One end of a robot servo has to be fastened to the link that carries it, by a U-shaped bracket. Datum: the servo's output axis, with x toward the bracket.

- The servo's end face is at x = 61 mm. It is 46 mm wide and 54 mm deep.
- M3 threads at x = 57, y = ±19 in both its front and back faces.
- A label pad, 1 mm high and 30 mm wide, ends at x = 53.5 on the front.
- The link is fastened by M3 pan screws with heads inside (5.6 × 2.4 mm); cables pass through the middle.
- Worst load: 622 N sideways at x = −41, so 61 N·m at the threads. The servo may twist no more than 0.25° either way on its screws.
- It is taken off often, with hand tools.
- 1,000 a year.

Two threads in each face, 38 mm apart, must hold 61 N·m. That is 61 / 0.038 / 2 = 800 N along each screw's ear, more than friction under an M3 head can be trusted with. So the holes must be close. An M3 screw's thread may measure only 2.87 mm: in 3.1 mm holes the servo could twist 0.115 / 19 rad = 0.35° either way, 0.1° too much. So they are 3.0 mm, reamed, which leaves 0.065 / 19 rad = 0.2°. They are drilled and reamed after folding, in a jig with the servo's hole spacing, so that both legs' holes are in line and all four screws go in.

The piece is 304 sheet, 1.9 mm thick, cut by laser and folded. The legs stand 54.2 mm apart; they slide over the servo with 0.2 mm to spare, and the screws draw them shut.

Each leg ends in two ears 8.5 mm wide. Between them it is cut back to the servo's end, clear of the label pad. At its hole an ear carries 800 / ((8.5 − 3.0) × 1.9) = 77 MPa.

The web's outside is at x = 71, which leaves 8.1 mm behind the servo for the link's screw heads. Their holes, 38 × 44.6 mm apart, lie hard by the bends, where the web is stiffest. Only 1.1 mm from the bends, they would be pulled out of shape in folding, so they too are drilled afterwards. An 18 mm bore lets cables through.

CAD program (build123d, mm):

```python
"""Fixed bracket. Midway between its legs; the web lies toward +x."""

import math
from build123d import *

CLEARANCE = {2: 2.2, 3: 3.4}
PAN_HEADS = {2: (4, 1.6), 3: (5.6, 2.4)}  # ISO 7045, diameter and height
GRID = 38  # M3 mounting holes, two rows of three
MARGIN = 4
CASE_L, CASE_W = 2 * GRID + 2 * MARGIN, GRID + 2 * MARGIN
FAR_X = CASE_L - CASE_W / 2
BACK_Z = -54
ROW_Y = GRID / 2
MOUNT_HOLES = [(-ROW_Y + k * GRID, side * ROW_Y) for k in range(3) for side in (1, -1)]
SHEET, BEND_R = 1.9, 2
BRACKET_BORE = 18
FIXED_WEB_X, EAR_X, EAR_W = FAR_X + 10, FAR_X - 8.3, 8.5
EAR_R, EAR_TIP_R, NOTCH_R = 4, 1.2, 1.2
FIXED_SCREWS = MOUNT_HOLES[-2:]
FIXED_SCREW_HOLE = 3  # drilled and reamed after bending; close, to limit how far the torque can shift the case on the screws
FORK_PLAY = 0.2  # of the fixed bracket over the case, until its rear screws draw it shut
FIXED_SPAN = FORK_PLAY - BACK_Z
WEB_HOLE_INSET = BEND_R + PAN_HEADS[3][0] / 2  # the heads lie hard by the bends, so that a stall doesn't dish the web
FIXED_WEB_HOLES = (GRID, FIXED_SPAN - 2 * WEB_HOLE_INSET)


def channel(web_x, tip_x, inside):
    """The side view of a U of sheet: the web's outside, the legs' ends and the width between the legs."""
    way = math.copysign(1, web_x - tip_x)
    with BuildSketch(Plane.XZ) as side:
        for less, radius, mode in ((0, BEND_R + SHEET, Mode.ADD), (SHEET, BEND_R, Mode.SUBTRACT)):
            with BuildSketch(mode=mode) as block:
                with Locations(((web_x - way * less + tip_x) / 2, 0)):
                    Rectangle(abs(web_x - tip_x) - less, inside + 2 * (SHEET - less))
                fillet(block.vertices().group_by(Axis.X)[-1 if way > 0 else 0], radius)
    return side.sketch


def web_pattern(across, along):
    """Four holes for a link of the robot, and a bore for its cables."""
    with BuildSketch() as pattern:
        Circle(BRACKET_BORE / 2)
        with GridLocations(across, along, 2, 2):
            Circle(CLEARANCE[3] / 2)
    return pattern.sketch


def fixed_leg(length):
    """A leg of the fixed bracket from above: two ears, and the sheet behind them."""
    with BuildSketch() as leg:
        with Locations((EAR_X, 0)):
            Rectangle(length, CASE_W, align=(Align.MIN, Align.CENTER))
            Rectangle(FAR_X - EAR_X, CASE_W - 2 * EAR_W, align=(Align.MIN, Align.CENTER), mode=Mode.SUBTRACT)
        tips, notch = leg.vertices().group_by(Axis.X)[:2]
        for corners, radius in (([v for v in tips if abs(v.Y) < ROW_Y], EAR_R), ([v for v in tips if abs(v.Y) > ROW_Y], EAR_TIP_R), (notch, NOTCH_R)):
            fillet([leg.vertices().sort_by_distance(v)[0] for v in corners], radius)
    return leg.sketch


with BuildPart() as bracket:
    extrude(channel(FIXED_WEB_X, EAR_X, FIXED_SPAN), CASE_W / 2, both=True)
    extrude(fixed_leg(FIXED_WEB_X - EAR_X), FIXED_SPAN, both=True, mode=Mode.INTERSECT)
    with Locations(*FIXED_SCREWS):
        Hole(FIXED_SCREW_HOLE / 2)
    with BuildSketch(Plane.YZ.offset(FIXED_WEB_X)):  # for the link before
        add(web_pattern(*FIXED_WEB_HOLES))
    extrude(amount=-SHEET, mode=Mode.SUBTRACT)

result = bracket.part
```
